A steep access stair needs its sides closed above the stringers, so that no foot or tool slips out past the ends of the treads. This piece does that for one side of the flight and also holds the tread ends.

Datum is the upper knee, where the stringer's top edge turns from level to sloping. From there that edge runs straight to the lower knee, 3,788 mm forward and 3,940 mm down. Your piece stands on it. At both knees a level side plate carries on; those joints are plumb, and the plates take their height from yours.

Treads rise 260 mm for each 250 mm of going. The front edge of each lies 200 mm plumb above the stringer's edge, and its back edge 60 mm below it. A tread end may bring 0.75 kN. Railing posts stand just outside, so keep it thin. Twelve a year.

The side has to rise past the tread's front edge, 200 mm above the stringer measured plumb. On a slope of 46.1°, flat bar 200 mm wide stands 200/cos 46.1° = 289 mm high, so it reaches 89 mm above each tread front. A 150 mm bar would reach only 16 mm above it.

The bar is 6 mm S235, which takes the welds from stringer and treads and leaves the stringer's flange free for the posts.

Both ends are sawn plumb, 46.1° off square. The piece becomes a parallelogram with long edges of 5,466 mm, and the level plates butt against it with a straight upright joint. It has no holes or bends: two saw cuts make it. Because it is symmetrical through its thickness, the same piece fits either side of the stair.

CAD program (CadQuery, mm):

```python
"""Skirt. The origin is the middle of its upper end, 144 mm plumb above the upper knee; x runs down the slope, and y points square to it, down to the stringer."""

import math
import cadquery as cq

RISE = 260
GOING = 250
SLOPE = math.degrees(math.atan2(RISE, GOING))
SKIRT = (200, 6)
STAIR_TOP, STAIR_FOOT = 4160, 220  # top of the stringers at their two knees
STAIR_RUN = (STAIR_TOP - STAIR_FOOT) * GOING / RISE
STAIR_LONG = math.hypot(STAIR_RUN, STAIR_TOP - STAIR_FOOT)


def tan(degrees):
    return math.tan(math.radians(degrees))


lean = -SKIRT[0] / 2 * tan(SLOPE)
result = (
    cq.Workplane("XY")
    .polyline([(lean, -SKIRT[0] / 2), (STAIR_LONG + lean, -SKIRT[0] / 2), (STAIR_LONG - lean, SKIRT[0] / 2), (-lean, SKIRT[0] / 2)])
    .close()
    .extrude(SKIRT[1] / 2, both=True)
)
```
